Every module carries its type and approval marks on the lid. The lid has a recess for them, 11 × 28.5 mm and 0.15 deep, with 0.5 corner radii and one corner cut off at 2 mm × 45°: the near left one, seen from above with the module's jack toward you. The lid slides into a close metal cage many times, so nothing may stand above its surface or catch at an edge. The label is put on by hand as the last step, and it must not go on the wrong way round. The lid reaches 70 °C. We print and fit 200,000 a year.

White polyester film with adhesive stands 70 °C and takes print well. At 0.1 thick in total it lies 0.05 below the lid's surface, so the cage can't rub it or lift it.

The outline follows the recess with 0.25 left free on each straight side, which makes it 10.5 × 28. That margin lets a hand place it without riding up on the edge. It repeats the 2 mm cut corner, so there is only one way it fits. All corners are rounded by 0.5, because sharp corners of film peel first. A steel-rule die cuts it.

The model, in FreeCAD:

```python
"""Top label."""

import FreeCAD as App
import Part
from FreeCAD import Vector

RECESS_W = 11
RECESS_Y = 13.9
RECESS_END = 42.4
RECESS_CORNER = 2
LABEL_T = 0.1
LABEL_MARGIN = 0.25

u0 = LABEL_MARGIN - RECESS_W / 2
u1 = RECESS_W / 2 - LABEL_MARGIN
v0 = RECESS_Y + LABEL_MARGIN
v1 = RECESS_END - LABEL_MARGIN

outline = Part.makePolygon([
    Vector(u0 + RECESS_CORNER, v0, 0),
    Vector(u1, v0, 0),
    Vector(u1, v1, 0),
    Vector(u0, v1, 0),
    Vector(u0, v0 + RECESS_CORNER, 0),
    Vector(u0 + RECESS_CORNER, v0, 0),
])
label = Part.Face(outline).extrude(Vector(0, 0, LABEL_T))

upright_edges = [
    e for e in label.Edges
    if abs(e.Vertexes[0].Z - e.Vertexes[-1].Z) > LABEL_T / 2
]
result = label.makeFillet(0.5, upright_edges)

Part.show(result)
```
